A 2.8 kg monitor stands on a short steel column at the rear of a robot's deck. We need the base between column and deck, 40 a year.

Measure from the column's axis where it meets the top of the base. The column is 30 by 50 box section with a 2 mm wall, the 50 across the robot, and leans 11° to the rear. Its cables come up through an 18 by 38 opening in the deck, centred straight below the point we measure from. The deck is 4 mm aluminium and ends 17 behind the axis, where a console slopes away. It has four M5 threads, two 6 behind the axis and two 30 ahead of it, 62 either side.

A keyboard lies in front. Its rear edge hangs over everything more than 18 ahead of the axis, with its underside only 14 above the deck. Users push the screen's top edge, 290 above the deck, with perhaps 100 N.

The keyboard sets the height: everything has to stay below 14 mm, screw heads included. I use a flat plate 12 thick with countersunk M5 holes. A raised head would touch the keyboard, which hangs over the front pair.

The plate is 60 by 160 with rounded corners, centred on the screws, so the column stands 12 behind its middle. An opening of 18 by 38 matches the deck's and lies inside the column's 26 by 46 bore, which leaves the whole wall to weld on.

A push of 100 N at 290 is 29 Nm. Pushed from the rear, the plate tips on its front edge, and the rear two screws, 48 mm away, take about 300 N each. Bending beside the column is then only some 8 MPa. Strength would allow a thinner plate, but 12 mm stays flatter when the column is welded on.

It is S235, laser-cut, with the screw holes drilled and countersunk, and powder coated.

The model, in FreeCAD:

```python
"""Stand foot. The origin is the middle of its underside; x runs to the rear, and the column's axis meets the top at x = 12."""

import FreeCAD as App
import Part
from FreeCAD import Vector

CLEAR = {2: 2.4, 3: 3.4, 4: 4.5, 5: 5.5, 6: 6.6, 8: 9.0, 10: 11.0}
STAND_X = 307
STAND_FOOT = (60, 160)
STAND_FOOT_X = 295
STAND_FOOT_T = 12
STAND_SCREWS = [(x, y) for x in (-18, 18) for y in (-62, 62)]


def centred(width, height, corner, thickness):
    """A plate centred on the z axis, standing on z = 0, with rounded corners."""
    box = Part.makeBox(width, height, thickness, Vector(-width / 2, -height / 2, 0))
    return box.makeFillet(corner, [e for e in box.Edges if e.BoundBox.ZLength > thickness / 2])


def countersunk(d, depth):
    """For ISO 10642."""
    return [(1.12 * d, 0), (CLEAR[d] / 2, 1.12 * d - CLEAR[d] / 2), (CLEAR[d] / 2, depth)]


def holes(profile, places):
    """Cutters of this profile (radii and depths) at each place, down its z axis."""
    points = [Vector(0, 0, -profile[0][1])]
    points += [Vector(r, 0, -depth) for r, depth in profile]
    points += [Vector(0, 0, -profile[-1][1]), points[0]]
    face = Part.Face(Part.makePolygon(points))
    cutter = face.revolve(Vector(0, 0, 0), Vector(0, 0, 1), 360)
    return [cutter.translated(place) for place in places]


part = centred(*STAND_FOOT, 10, STAND_FOOT_T)
part = part.cut(holes(countersunk(5, STAND_FOOT_T), [Vector(x, y, STAND_FOOT_T) for x, y in STAND_SCREWS]))
part = part.cut(centred(18, 38, 6, STAND_FOOT_T).translated(Vector(STAND_X - STAND_FOOT_X, 0, 0)))

result = part.removeSplitter()
Part.show(result)
```
